Four identical pins tie together the two frame plates of a pocket corkscrew. One is the worm's pivot, one stops the knife, and two carry the back spring. The plates are 1.2 mm thick and must stay 3.1 mm apart after setting, because the parts between them are 3.0 mm thick and have to turn freely. Holes in the plates and moving parts will be made to suit your pin.

The worst load is on the worm's pivot: 675 N at proof, square to the pin, through a 3 mm thick tang. The lever's side walls pass 1.0 mm outside the plates, over the edge of that pin's ends. Wine and water get in. We use 800,000 a year.

Setting a plain pin would squeeze the plates onto the moving parts, so this one has shoulders. A journal 3.2 mm across and 3.1 mm long holds the plates apart, and 2.2 mm stems pass through them and are spun over.

At 675 N the tang bears on the journal with 675/(3.2 × 3) = 70 MPa. The stems bear on the plates with 675/(2 × 2.2 × 1.2) = 128 MPa and shear at 675/(2 × 3.8) = 89 MPa. Stainless 304 takes this, is soft enough to spin and does not rust. Cold heading suits the number and wastes no metal.

The spun heads are 3.8 mm across and 0.7 mm high, which leaves 0.3 mm under the lever's walls. Their outer edges are rounded by 0.35 mm. The step of 0.5 mm all round is what the plates rest on.

The model, in CadQuery:

```python
"""Frame rivet."""

import cadquery as cq

SPUN_HEAD = (3.8, 0.7)
JOURNAL_D, STEM_D = 3.2, 2.2  # shouldered rivets: the journal holds the plates apart, and the stems are spun over them
SHEET = 1.2
GAP = 3.1
FRAME_HALF = GAP / 2 + SHEET


def shouldered_rivet(journal, stem, across, high):
    """As set: the journal lies between the plates, and a flat head is spun over each."""
    rivet = cq.Workplane("XY").cylinder(GAP, journal / 2)
    rivet = rivet.union(cq.Workplane("XY").cylinder(2 * FRAME_HALF, stem / 2))
    for side in (1, -1):
        head = cq.Workplane("XY", origin=(0, 0, side * (FRAME_HALF + high / 2))).cylinder(high, across / 2)
        rivet = rivet.union(head)
    return rivet.faces("<Z or >Z").edges().fillet(high / 2)


result = shouldered_rivet(JOURNAL_D, STEM_D, *SPUN_HEAD)
```
